Each of the five shelves in a folding corner rack drops onto a small ledge near its front tip, 3,000 ledges a year. The ledge is fixed to the inner face of a wooden rail, 25 mm thick, that reaches 34 mm below the shelf's underside; the shelf's edge starts 3 mm from that face and may press down with 100 N. A knurled brass pin, 4 mm across and 18 mm long, must stand 6 mm above the ledge, 9.5 mm from the rail, to locate the shelf. When the rack folds, the opposite frame comes to 17.8 mm from the rail, and only the 80 mm behind the shelf's tip is free of other shelves.

The folded gap limits the depth, so the cleat stands 15 mm from the rail and keeps 2.8 mm clear, or 1.3 mm where the top one passes over a hinge leaf. The shelf then overlaps it by 12 mm. At 70 mm long, set 5 mm back from the shelf's tip, it stays inside the free 80 mm.

It is acacia strip, 18 mm high, cut to length, drilled in a jig and lacquered. Two countersunk 3.5 x 35 mm screws hold it, 36 mm apart and 17 mm from the ends, so the ends are less likely to split. They reach 20 mm into the 25 mm rail. With 100 N at the outer edge, the screws together see about 100 × 14 / 8 = 175 N of pull, as the long edges are eased by 1 mm.

The pin's hole is midway between the screws, 3.9 mm wide for a press fit and 12 mm deep, which leaves the 6 mm standing.

The part in FreeCAD (millimetres):

```python
"""Cleat. Along y, with the face that lies on the rail at z = 0 and the one under the shelf toward +x."""

import FreeCAD as App
import Part
from FreeCAD import Vector

EASE = 1  # long edges of the planed stock
CLEAT_HEIGHT, CLEAT_THICK = 18, 15
CLEAT_LENGTH = 70  # folded, it clears the raised shelf below
CLEAT_HOLES = (-18, 18)
CLEAT_SCREW = 3.5
CLEAT_CLEAR = 3.8
PIN_HOLE = 3.9
PIN_DEPTH = 12
PIN_AT = 9.5  # from the rail

cleat = Part.makeBox(
    CLEAT_HEIGHT, CLEAT_LENGTH, CLEAT_THICK, Vector(-CLEAT_HEIGHT / 2, -CLEAT_LENGTH / 2, 0)
)
long_edges = [e for e in cleat.Edges if abs(e.tangentAt(e.FirstParameter).y) > 0.99]
cleat = cleat.makeFillet(EASE, long_edges)

down = Vector(0, 0, -1)
holes = []
for y in CLEAT_HOLES:
    top = Vector(0, y, CLEAT_THICK)
    holes.append(Part.makeCylinder(CLEAT_CLEAR / 2, CLEAT_THICK + 1, top, down))
    holes.append(Part.makeCone(CLEAT_SCREW, 0, CLEAT_SCREW, top, down))  # 90 degree countersink

# in a cleat's upper face
holes.append(
    Part.makeCylinder(PIN_HOLE / 2, PIN_DEPTH, Vector(CLEAT_HEIGHT / 2, 0, PIN_AT), Vector(-1, 0, 0))
)

for hole in holes:
    cleat = cleat.cut(hole)

result = cleat
Part.show(result)
```
